- Carries one side edge of the deck on which a bomb disposal robot's arm stands, and lets the deck be unscrewed for service.
- Hull wall: 3 mm mild steel sheet, upright. Its top edge is level with the deck's underside.
- Deck: 8 mm steel plate, 340 mm long. Along this edge it has clearance holes for M8 at 130 and 155 mm either side of its middle, on a line 10 mm in from the wall's inner face.
- M8 × 20 screws come from above. Nobody can reach below them once the hull is full.
- The loaded arm can pull up on any one screw with 1 kN.
- Rain and mud outside, damp inside.
- 40 a year.

The wall is too thin to hold a thread, and a nut below could not be reached. So the ledge itself must hold the threads, and it must weld to mild steel.

I saw it from 20 mm square S235 bar, 330 mm long, and weld it to the wall with its top level with the wall's edge. The screw line, 10 mm from the wall, then falls in the middle of the bar and leaves 6 mm of steel on either side of an M8 thread.

The four holes are tapped right through, so the tap clears its chips. A 20 mm screw through the 8 mm deck finds 12 mm of thread, one and a half diameters, which is ample for 1 kN. The bar runs 10 mm past the outer screws and stays inside the deck's length. It is powder-coated with the welded hull, with plugs in the four threads, since the coat would jam the screws.

CAD program (CadQuery, mm):

```python
"""Ledge."""

import cadquery as cq

LEDGE, LEDGE_L = 20, 330
DECK_SCREW_Y = (-155, -130, 130, 155)  # outside the turret plate, so that the deck lifts off with the turret on it

ledge = (
    cq.Workplane("XY")
    .box(LEDGE, LEDGE_L, LEDGE)
    .faces(">Z")
    .workplane(origin=(0, 0, 0))
    .pushPoints([(0, y) for y in DECK_SCREW_Y])
    .hole(8)
)

result = ledge
```
